- A fixed stop on a jack's lead screw. One pushes the plain knee pin outward when the jack is wound down; another stops the nut at full height.
- Datum: its working face, which meets a flat 16.5 mm long and 6.5 mm wide on either pin.
- Screw: 11.85 mm shank, with a groove of 10 mm diameter from 14.5 to 20 mm behind the datum. The collar must first slide over a thread of 11.95 mm.
- At full height the driver may wind against it with about 8 kN. It mustn't shift along the screw.
- The screw is already hardened when this is fitted, with the jack's arms in place round it.
- Two a jack, 400,000 a year; it should cost pennies.

The screw is hard and the collar has to pass its thread, so the collar is the piece that gives way. It's a 20 mm length of S355 tube, 5/8 inch outside with a 1.8 mm wall. The 12.3 mm bore slides over the thread, and the last 5.5 mm is crimped down into the groove.

The crimped end butts against the groove's far wall, so the stop doesn't rely on friction. That step has 32 mm² of area: 8,000 / 32 = 250 MPa. The tube's own 80 mm² sees 100 MPa.

The working end stays at full size, 15.9 mm, and lands within the flat's length. As the flat is only 6.5 mm wide, they touch over about 24 mm²: 8,000 / 24 = 333 MPa, close to what the tube can bear. The 14.5 mm between face and crimp keeps the crimping dies clear of the knee. Sawing, tumbling and phosphating are all that it needs beforehand.

The part in FreeCAD (millimetres):

```python
"""Collar. Working face on z = 0. The far end is crimped into a groove of the screw and butts against the groove's wall."""

from math import sqrt
import FreeCAD as App
import Part
from FreeCAD import Vector

COLLAR_D, COLLAR_WALL, COLLAR_L = 15.875, 1.8, 20  # 5/8 inch tube, long enough to be crimped clear of the knee
CRIMP_D, CRIMP_L, CRIMP_CONE = 10, 5.5, 1.5  # the grooves that the collars are crimped into

bore, cone_z = COLLAR_D - 2 * COLLAR_WALL, COLLAR_L - CRIMP_L
neck = sqrt(CRIMP_D**2 + COLLAR_D**2 - bore**2)
inside, outside = ([Vector(d / 2, 0, 0), Vector(d / 2, 0, cone_z),
                    Vector(crimped / 2, 0, cone_z + CRIMP_CONE), Vector(crimped / 2, 0, COLLAR_L)]
                   for d, crimped in ((bore, CRIMP_D), (COLLAR_D, neck)))

profile = Part.Face(Part.makePolygon(outside + inside[::-1] + outside[:1]))
result = profile.revolve(Vector(0, 0, 0), Vector(0, 0, 1), 360)
Part.show(result)
```
